- Fixed in the swinging weight that drives a transfer switch, 75 mm from its pivot. It takes the solenoid's link, meets two dampers and stops the weight at both ends of its 68° swing.
- Distances along the pin, from the link's middle: the weight has a 20 mm through hole from +6 to +35 mm. The link fills −5 to +5 with a 20 mm bore, and must turn freely.
- The dampers' 12 mm rods strike the pin at −53 mm.
- A fixed plate from −77 to −85 mm has a 20.4 mm wide curved slot, whose ends are the stops.
- Loads: link 4.6 / cos 34° = 5.5 kN; damper 35 J / 12 mm = 2.9 kN mean, both estimates to be tested; stop, from a 1.8 kN spring, 2 × 1.8 × sin 34° = 2.0 kN.
- 1,000 transfers, greased, indoors; 150 a year.

One long pin can do all three jobs if it withstands bending, since it is held only in the weight. Resting on its stop, it carries 2.0 kN at 6 + 81 = 87 mm from the weight: 174 N·m, or about 225 MPa on 20 mm. The dampers, 59 mm out, bend it about as much, and their blow may peak above its mean.

So I use 42CrMo4, turned, then hardened and tempered to 48 HRC. That leaves a large reserve in bending, and a hard surface where the link rubs and the damper rods strike.

Both seats are ground after hardening. The front 29.5 mm is 20.04 mm in diameter, a press fit in the weight, with a slight taper at its tip to enter the hole. The rest is 19.94 mm and runs free in link and slot. The change of size lies at +5.5 mm, between link and weight, so the link never rides on the larger part.

The pin is 120 mm long and ends flush with the slotted plate. Blackening hardly alters the ground sizes.

The part in FreeCAD (millimetres):

```python
"""Crank pin."""

import FreeCAD as App
import Part
from FreeCAD import Vector

PLATE_Z = 77
PLATE_T = 8
WEIGHT_WEB = 6
WEIGHT_FACE = 35
CRANK_PIN_D = 20

end, running, pressed, step = -PLATE_Z - PLATE_T, CRANK_PIN_D / 2 - 0.03, CRANK_PIN_D / 2 + 0.02, WEIGHT_WEB - 0.5

part = Part.makeCone(running - 0.8, running, 0.8, Vector(0, 0, end))
part = part.multiFuse([
    Part.makeCylinder(running, step - end - 0.8, Vector(0, 0, end + 0.8)),
    Part.makeCylinder(pressed, WEIGHT_FACE - 1 - step, Vector(0, 0, step)),
    Part.makeCone(pressed, pressed - 0.4, 1, Vector(0, 0, WEIGHT_FACE - 1)),
])

result = part.removeSplitter()
Part.show(result)
```
